The plunger of a hand pump runs in this part, at up to 58 MPa. Heights are from its seat, a copper washer 20 x 14 x 1.5 mm at the bottom of an iron boss.

1. Boss: M22x1.5, from 1 mm to the boss's top at 14.5 mm.
2. Plunger: 11.95 mm, with a 2 mm O-ring near its tip that stands about 12.5 mm across before entry. At the bottom of the stroke this part must stop the tip at 2.5 mm; the stroke is 20 mm.
3. Under the seat, inside the washer's bore, are a 3 mm delivery hole and a 5 mm inlet ball. The ball's axis is 3.5 mm off centre and its top rests 2.2 mm below the seat. This part limits its lift, and the ball must not block the flow.
4. The pump lever comes down to 59 mm. A tank wall stands 17 mm from the axis.
5. It must be tightened with a standard spanner.
6. 100,000 a year, for outdoor use.

Spanner, thread and bore all suit hexagon bar. I take C45, 22 mm across flats: the M22 thread then needs little more than the corners turned off, and the top 16 mm stays hexagonal.

The barrel is 57.5 mm long, just under the lever. With the plunger fully raised, its tip at 22.5 mm, 35 mm of it is still inside the barrel.

The reamed 12 mm bore ends at a 2.5 mm floor, which stops the plunger. A central 3 mm port passes the oil. The ball is off centre, so it lifts against the flat underside beside the port and leaves the port open.

At the thread root the wall is still about 4 mm, and hoop stress at the bore is about 122 MPa at 58 MPa of oil. A 20 mm nose presses on the washer and clears the thread. The mouth opens to 13.8 mm, so the O-ring is eased in.

The model, in CadQuery:

```python
"""Pump barrel. M22x1.5 below. Its floor stops the plunger and keeps the inlet ball in."""

import math
import cadquery as cq

REAMER_STOCK, REAMER_SHORT = 0.2, 0.6
CREST_PLAY = 0.1
PORT_D = 3
BARREL_D = 22
BARREL_L = 57.5
BARREL_AF = 22
BARREL_HEX = 16
BARREL_NOSE = (20, 3.5)
BARREL_FLOOR = 2.5
PLUNGER_D = 12
BARREL_BODY = BARREL_D - CREST_PLAY
BARREL_LEAD = (0.9, 1.5)


def turned(*profile):
    """A solid of revolution about z, from (radius, height) corners."""
    return cq.Workplane("XZ").polyline(profile).close().revolve(360, (0, 0), (0, 1))


r, nose, corner = BARREL_BODY / 2, BARREL_NOSE[0] / 2, BARREL_AF / math.sqrt(3) + 0.1
under = BARREL_L - BARREL_HEX
bore = PLUNGER_D / 2

outside = turned(
    (0, 0), (nose, 0), (nose, BARREL_NOSE[1]), (r, BARREL_NOSE[1] + 1), (r, under), (corner, under + 1),
    (corner, BARREL_L - 1.2), (r - 0.3, BARREL_L), (0, BARREL_L),
)
inside = turned(
    (0, 0), (PORT_D / 2, 0), (PORT_D / 2, BARREL_FLOOR), (bore - REAMER_STOCK / 2, BARREL_FLOOR),
    (bore - REAMER_STOCK / 2, BARREL_FLOOR + REAMER_SHORT), (bore, BARREL_FLOOR + REAMER_SHORT),
    (bore, BARREL_L - BARREL_LEAD[1]), (bore + BARREL_LEAD[0], BARREL_L), (0, BARREL_L),
)

result = (
    cq.Workplane("XY")
    .polygon(6, 2 * BARREL_AF / math.sqrt(3))
    .extrude(BARREL_L)
    .intersect(outside)
    .cut(inside)
)
```
